Two lift levers on each side of a mower raise its cutting deck. One cross member joins all four and keeps the two sides in step.

- It lies 107 mm from the levers' pivot axis.
- It butts against the outer levers, whose inner faces are 609 mm apart and whose ends are 30 mm wide.
- It passes through the inner levers, whose inner faces are 512 mm apart. Their holes will be cut to suit it.
- All four joints are welded, and the assembly is then powder coated and baked.
- If one side loses its drive, half the deck's load, 42 N m about the pivot, must cross over.
- Rain and wet grass. 600 a year.

I use a round tube, because it resists bending and twist alike and fits a plain round hole at any angle. It is S235, sawn to 609 mm, so its ends meet the outer levers squarely.

At 22 mm diameter it leaves a 4 mm ledge on the 30 mm lever ends for a fillet weld all round.

The 42 N m crosses as a force of 42 / 0.107 = 390 N. If the tube carried all of it by bending between the inner levers, each end would see 390 × 0.256 = 100 N m. A 2 mm wall gives a section modulus of 577 mm³ and so 173 MPa, below the 235 MPa yield. In fact twist takes part of the load.

Welding closes both ends. A 5 mm hole in the middle of the underside lets hot air out during baking, and water out later.

The model, in CadQuery:

```python
"""Cross tube, drawn along z about its middle; x points up in the mower, so the vent at -x is underneath."""

import cadquery as cq

VENT_HOLE = 5
TUBE_D = 22
OUTER_Y = 304.5
SHEET = 2

tube = (
    cq.Workplane("XY", origin=(0, 0, -OUTER_Y))
    .circle(TUBE_D / 2)
    .circle(TUBE_D / 2 - SHEET)
    .extrude(2 * OUTER_Y)
)
vent = cq.Workplane("YZ").circle(VENT_HOLE / 2).extrude(-TUBE_D)

result = tube.cut(vent)
```
